Two joystick sockets sit at the edge of a computer's main board, behind large openings in the plastic case. We want a metal screen there; 100,000 a year.

Put the origin on the board's top, at its edge, midway between the sockets: x along the edge, y outward, z up. The socket bodies are centred at x ±20.5. They are 30.8 mm wide and 12.6 mm tall, with their faces at y 0. From each face a D-shaped metal shell, 18.2 × 9 mm and centred at z 6.3, sticks out 6 mm; a plug's nose goes into it. The case wall's inner face is about 6.8 mm outside the board's edge. Its openings are 34 × 17 mm, centred on the shells.

One 2.9 mm screw is free for fixing, at (0,−6). The piece carries no load beyond its own weight and a careless plug.

One screw has to hold a screen that spans both sockets, so I make an angle from 0.6 mm galvanised steel, 72 mm long. Its upright lies against the socket faces, which keeps it from turning about the screw.

The socket bodies leave 10.2 mm between them. The foot that goes back to the screw is 8 mm wide and fits there with 1.1 mm a side. Elsewhere the lower edge stays 3 mm above the board.

Over each shell the sheet has an arch 19 mm wide and 11.2 mm high. That clears the shell by 0.4 mm at the sides and on top, close enough to screen. The arches are open below, so the bracket drops on from above after the sockets are soldered. The upright is 15 mm high and just reaches the top of the case openings. A progressive die punches the outline and makes the single bend.

CAD program (OpenSCAD, mm):

```openscad
// Port bracket. An earthed screen behind the two joystick windows, with an arch over each socket's shell.

$fn = 96;

JOY_Y = 137;
JOY_PITCH = 41;
CLEAR = 3.4;
BEND_R = 1;
BOARD_RIGHT = 175;
BRACKET_T = 0.6;
BRACKET_L = 72;
BRACKET_ARCH = [19, 11.2];
BRACKET_FOOT = 8;
BRACKET_GAP = 3;
BRACKET_SCREW = [BOARD_RIGHT - 6, JOY_Y];
BRACKET_SECTION = [[-10, BRACKET_T / 2], [BRACKET_T / 2, BRACKET_T / 2], [BRACKET_T / 2, 15]];

function arc(centre, radius, from, to, steps = $fn / 4) = [
    for (i = [0 : steps])
        let (a = from + (to - from) * i / steps)
        centre + radius * [cos(a), sin(a)]
];

module folded(section, thickness, length, radius = BEND_R) {
    back = section[0][0];
    y = section[1][0];
    z = section[1][1];
    top = section[2][1];
    t = thickness / 2;
    bend = [y - t - radius, z + t + radius];

    rotate([90, 0, 90])
        linear_extrude(length, center = true)
            polygon(concat(
                [[back, z - t]],
                arc(bend, radius + thickness, -90, 0),
                [[y + t, top], [y - t, top]],
                arc(bend, radius, 0, -90),
                [[back, z + t]]
            ));
}

module arches() {
    for (side = [-1, 1])
        translate([side * JOY_PITCH / 2, 0, 0])
            rotate([90, 0, 0])
                linear_extrude(40, center = true)
                    offset(r = 1)
                        offset(delta = -1)
                            square([BRACKET_ARCH[0], 2 * BRACKET_ARCH[1]], center = true);
}

module gaps() {
    for (side = [-1, 1])
        translate([side * (BRACKET_L + BRACKET_FOOT) / 2, 0, 0])
            cube([BRACKET_L, 40, 2 * BRACKET_GAP], center = true);
}

module screw() {
    translate([0, BRACKET_SCREW[0] - BOARD_RIGHT, 0])
        cylinder(h = 4, d = CLEAR, center = true);
}

difference() {
    folded(BRACKET_SECTION, BRACKET_T, BRACKET_L);
    arches();
    gaps();
    screw();
}
```
